- Job: carry the seat that swings a child from sitting to standing in a therapy frame.
- Datum: the pivot axis, horizontal and across the machine. The arm swings 93° about it.
- At the top, two crank plates with inner faces 30 mm apart hold the arm. They reach 77 mm down from the pivot. A 24 mm boss runs across on the pivot axis and must stay clear.
- The seat's sleeve has a 31 mm square opening and is 110 long. Its line passes through a point 37 behind and 204 below the pivot, and rises 6° to the rear.
- The sleeve's middle normally sits 330 along that line, and must slide 100 further back and come off the rear.
- Load: 500 N down, up to 450 mm behind the pivot.
- 300 a year; indoor use.

A 30 × 30 square tube fits between the cranks and leaves 1 mm of play in the seat's sleeve. Being square, it also keeps the seat from turning.

The weakest place is just below the crank plates. With the seat furthest back the load acts about 436 mm from there: 500 N × 0.436 m = 218 N m. A 2.5 mm wall gives about 2,200 mm³, so the stress is 99 MPa, well under the 235 MPa of plain S235.

The arm is one tube with a single bend of about 86° at 90 mm centre-line radius. A mitred corner would need a weld in the loaded path. The bend uses up about 84 mm of each leg, which leaves the sleeve's whole travel on straight tube.

The top is cut 13 mm from the pivot axis, 1 mm clear of the boss. The rear leg ends 490 from the corner point, so the sleeve is still fully on the arm with the seat 105 back.

CAD program (CadQuery, mm):

```python
"""Seat arm."""

from math import atan2, cos, degrees, radians, sin
import cadquery as cq

ARM, ARM_WALL, ARM_X, ARM_TOP, ARM_DROP, ARM_BEND, ARM_TILT, ARM_L = 30, 2.5, -37, 13, 204, 90, 6, 490
ARM_LEAN = degrees(atan2(-ARM_X, ARM_DROP))


def polar(r, angle):
    return r * cos(radians(angle)), r * sin(radians(angle))


def beside(x, z, offset):
    return cq.Vector(x + offset[0], 0, z + offset[1])


ARM_PATH = [
    beside(0, 0, polar(ARM_TOP, 270 - ARM_LEAN)),
    cq.Vector(ARM_X, 0, -ARM_DROP),
    beside(ARM_X, -ARM_DROP, polar(ARM_L, 180 - ARM_TILT)),
]


def rounded_bar(plane, w, h, radius, path):
    return (
        cq.Workplane(plane)
        .rect(w - 2 * radius, h - 2 * radius)
        .offset2D(radius)
        .sweep(path)
    )


def centre_line(points, radius):
    return cq.Wire.makePolygon(points).fillet(radius)


def across(points):
    """The plane of a bent tube's first end, with x square to the bend."""
    return cq.Plane(origin=points[0], xDir=(0, 1, 0), normal=points[1] - points[0])


path = centre_line(ARM_PATH, ARM_BEND)
plane = across(ARM_PATH)
bore = ARM - 2 * ARM_WALL

arm = rounded_bar(plane, ARM, ARM, ARM_WALL + 1, path).cut(
    rounded_bar(plane, bore, bore, 1, path)
)

result = arm
```
